This part holds a drone's downward camera and slides rearward by hand onto a dovetail tongue that rides on damping balls. Datum: centre of the tongue's front end, on its underside; x left, y rearward, z up.

- Tongue: 67.4 mm long, 59.4 mm wide up to z = 0.9, then narrowing at 45 degrees to 53 mm at z = 4.1. Its spring latch has a 14 mm wide hook at y = 15.5, reaching to z = -2.8; a finger must lift it.
- Contacts: a 14 x 8 mm block at x = 18, y = 34.
- Camera: lens down, base at y = 63.4, 1/4-20 socket at x = 14, z = -34.3, back at z = -15.3. Its battery bay opens in the base round x = -36, z = -32.
- Two separate 45 degree struts, 6 mm wide, at x = ±69: 3 x 5 x 6 mm tenons at y = 4, z = -11.3; M2.5 screws through their 3 mm thick lower ends, heads seated at y = 45.5, z = -57.8.
- Fixed parts: above z = 7.7, and behind y = 73. Keep 2.5 mm clear of them, as the tongue sways.

A 500 g sensor may replace the camera; allow 4 g. 60 a year.

The camera hangs by its base, so the cradle is an L: a plate under the tongue and a 4 mm wall behind the camera. It is sintered in PA12, since the groove, pockets and wall would need several set-ups to mill.

The plate is 8.5 mm thick: a 5.5 mm groove over a 3 mm floor. The groove has 0.3 mm of play and a flared mouth, and its closed front end is the stop. A 26 x 18 mm hole near the front takes the latch's hook and a fingertip. It lies in line with the groove, so the pull doesn't jam it. Two windows lighten the plate. Its top stays 2.5 mm below the fixed parts and the wall 5.6 mm in front of them, which leaves room for the sway.

The wall has a recess for the camera screw's head and a 50 x 38 mm opening at the battery bay. A lip over the camera's back stops it from turning on its single screw.

At 4 g the sensor pulls 20 N in front of the wall. Posts 6 mm thick at the wall's ends take the struts' screws, and short stubs under the plate take their tenons in glue.

The part in CadQuery (millimetres):

```python
"""Cradle. The brief's datum lies at (0, -90, 199.3) here; the axes point the same ways."""

import math
import cadquery as cq

GLUE = 0.15  # bond line
PLAY = 0.2  # round printed pieces
M25_INSERT = 3.5
INSERT_L = 4
CRADLE_HALF, CRADLE_FRONT, CRADLE_Z, CRADLE_T, CRADLE_CORNER = 72, -95, 196, 8.5, 4
CHEEK_T, CHEEK_LOW, CHEEK_POST, CHEEK_BLEND = 6, 137, 24, 5
BRACE_W, BRACE_SEAM, BRACE_TAIL, BRACE_SCREW_UP = 7, 188, 3, 4.5
BRACE_TENON = (3, 5, 6)
TENON_END_PLAY = 0.5  # before and behind the tenon: the post places the brace, and the tenon is glued by its flanks
WALL_T = 4  # behind the camera's base
DOVETAIL_HALF = 30
DOVETAIL_LAND = 1.3
DOVETAIL_FLANK = 3.2
DOVETAIL_H = 5.5
DOVETAIL_FRONT = -90
DOVETAIL_LEAD = 8
MOUTH_FLARE = 2.5
DOVETAIL_RAMP = 1.5
GRIP_HOLE, GRIP_LIP = (26, 18), 3
CONTACT_X = 18
CONTACT_Y = -56
CONTACT = (14, 8)
CAMERA_AT = (14, -58, 157)  # the lens axis at the body's front
CAMERA_H = 62.8
CAMERA_T = 27
TRIPOD_UP = 8
TRIPOD_GRIP = 2
CAMERA_BASE = CAMERA_AT[1] + CAMERA_H / 2
CRADLE_TOP, CRADLE_BACK = CRADLE_Z + CRADLE_T, CAMERA_BASE + WALL_T
GROOVE_Z = CRADLE_TOP - DOVETAIL_H


def dovetail(play, wider=0):
    """The groove's section, or with play all round the tongue's."""
    half, land = DOVETAIL_HALF - play + wider, GROOVE_Z + DOVETAIL_LAND - play * math.tan(math.radians(22.5))
    side = [(half, GROOVE_Z + play), (half, land), (half - DOVETAIL_FLANK, land + DOVETAIL_FLANK), (half - DOVETAIL_FLANK, CRADLE_TOP)]
    return side + [(-x, z) for x, z in reversed(side)]


GRIP_BACK = CRADLE_FRONT + GRIP_LIP + GRIP_HOLE[1]
BRACE_FRONT, POST_FRONT = CRADLE_FRONT + CRADLE_CORNER, CRADLE_BACK - CHEEK_POST
BRACE_XS = (CHEEK_T / 2 - CRADLE_HALF, CRADLE_HALF - CHEEK_T / 2)


def on_brace(z, depth=0):
    """The point at that height, so deep behind the brace's outer face."""
    return BRACE_FRONT + BRACE_SEAM - z + depth * math.sqrt(2), z


def at_post(depth):
    return POST_FRONT, on_brace(0, depth)[0] - POST_FRONT


BRACE_SCREWS = [cq.Plane((x, *on_brace(CHEEK_LOW + BRACE_SCREW_UP)), xDir=(1, 0, 0), normal=(0, 1, 1)) for x in BRACE_XS]
TENON_Y = on_brace(BRACE_SEAM, BRACE_W / 2)[0]

lens_x, tripod_z, stub = CAMERA_AT[0], CAMERA_AT[2] + TRIPOD_UP, on_brace(BRACE_SEAM, BRACE_W)[0]
cheek_in, mouth = CRADLE_HALF - CHEEK_T, CRADLE_BACK - DOVETAIL_LEAD
plate_y = (CRADLE_FRONT + CRADLE_BACK) / 2

cradle = (
    cq.Workplane("XY", origin=(0, plate_y, CRADLE_Z))
    .rect(2 * CRADLE_HALF, CRADLE_BACK - CRADLE_FRONT)
    .extrude(CRADLE_T)
    .edges("|Z and <Y")
    .chamfer(CRADLE_CORNER)
)
for side in (-1, 1):
    window = (
        cq.Workplane("XY", origin=(side * (DOVETAIL_HALF + cheek_in) / 2, plate_y + 2, CRADLE_Z))
        .rect(cheek_in - DOVETAIL_HALF - 8, CRADLE_BACK - CRADLE_FRONT - 18)
        .extrude(CRADLE_T)
        .edges("|Z")
        .fillet(5)
    )
    cradle = cradle.cut(window)
contact = (
    cq.Workplane("XY", origin=(CONTACT_X, CONTACT_Y, CRADLE_Z))
    .rect(CONTACT[0] + 2 * GLUE, CONTACT[1] + 2 * GLUE)
    .extrude(CRADLE_T)
)
# one fingertip lifts the latch here and draws the cradle off in line with its dovetail
grip = (
    cq.Workplane("XY", origin=(0, GRIP_BACK - GRIP_HOLE[1] / 2, CRADLE_Z))
    .rect(*GRIP_HOLE)
    .extrude(CRADLE_T)
    .edges("|Z")
    .fillet(3)
)
cradle = cradle.cut(contact).cut(grip)

for x in BRACE_XS:
    cheek = (
        cq.Workplane("YZ", origin=(x, 0, 0))
        .polyline([(POST_FRONT, CRADLE_Z), at_post(BRACE_TAIL), on_brace(CHEEK_LOW, BRACE_TAIL), (CRADLE_BACK, CHEEK_LOW), (CRADLE_BACK, CRADLE_Z)])
        .close()
        .extrude(CHEEK_T / 2, both=True)
    )
    cradle = cradle.union(cheek)

brace_stub = (
    cq.Workplane("XZ", origin=(0, stub, 0))
    .polyline([(CRADLE_HALF, CRADLE_Z), (cheek_in - CHEEK_BLEND, CRADLE_Z), (cheek_in, CRADLE_Z - CHEEK_BLEND), (cheek_in, BRACE_SEAM), (CRADLE_HALF, BRACE_SEAM)])
    .close()
    .extrude(stub - BRACE_FRONT)
)
cradle = cradle.union(brace_stub).union(brace_stub.mirror("YZ"))

tenon_hole = [size + 2 * play for size, play in zip(BRACE_TENON, (GLUE, TENON_END_PLAY, GLUE))]
for x in BRACE_XS:
    cradle = cradle.cut(cq.Workplane("XY", origin=(x, TENON_Y, BRACE_SEAM)).box(*tenon_hole, centered=(True, True, False)))
for plane in BRACE_SCREWS:
    cradle = cradle.cut(cq.Workplane(plane).workplane(offset=BRACE_TAIL).circle(M25_INSERT / 2).extrude(INSERT_L + 2))

wall = (
    cq.Workplane("XZ", origin=(0, CAMERA_BASE, (CHEEK_LOW + CRADLE_Z) / 2))
    .rect(2 * CRADLE_HALF, CRADLE_Z - CHEEK_LOW)
    .extrude(-WALL_T)
)
# the camera's battery bay opens here
bay = (
    cq.Workplane("XZ", origin=(-33, CAMERA_BASE, tripod_z + 6))
    .rect(50, 38)
    .extrude(-WALL_T)
    .edges("|Y")
    .fillet(6)
)
cradle = cradle.union(wall.cut(bay))

# lip that squares the camera
lip = cq.Workplane("XY", origin=(lens_x, CAMERA_BASE - 2, CAMERA_AT[2] + CAMERA_T + PLAY)).box(40, 4, 3, centered=(True, True, False))
cradle = cradle.union(lip)

cradle = (
    cradle.copyWorkplane(cq.Workplane("ZX", origin=(0, CRADLE_BACK, 0)))
    .pushPoints([(tripod_z, lens_x)])
    .cboreHole(2 * 3.4, 2 * 6, WALL_T - TRIPOD_GRIP, depth=WALL_T)
)

sections = [
    cq.Wire.makePolygon([cq.Vector(x, y, z) for x, z in dovetail(0, wider)], close=True)
    for y, wider in ((DOVETAIL_FRONT, 0), (mouth, 0), (CRADLE_BACK, MOUTH_FLARE))  # its closed end is the stop
]
cradle = cradle.cut(cq.Workplane(obj=cq.Solid.makeLoft(sections, True)))

# ramp for tongue, latch and contacts
ramp = (
    cq.Workplane("YZ")
    .polyline([(mouth, GROOVE_Z), (CRADLE_BACK, GROOVE_Z - DOVETAIL_RAMP), (CRADLE_BACK, GROOVE_Z)])
    .close()
    .extrude(DOVETAIL_HALF, both=True)
)
result = cradle.cut(ramp)
```
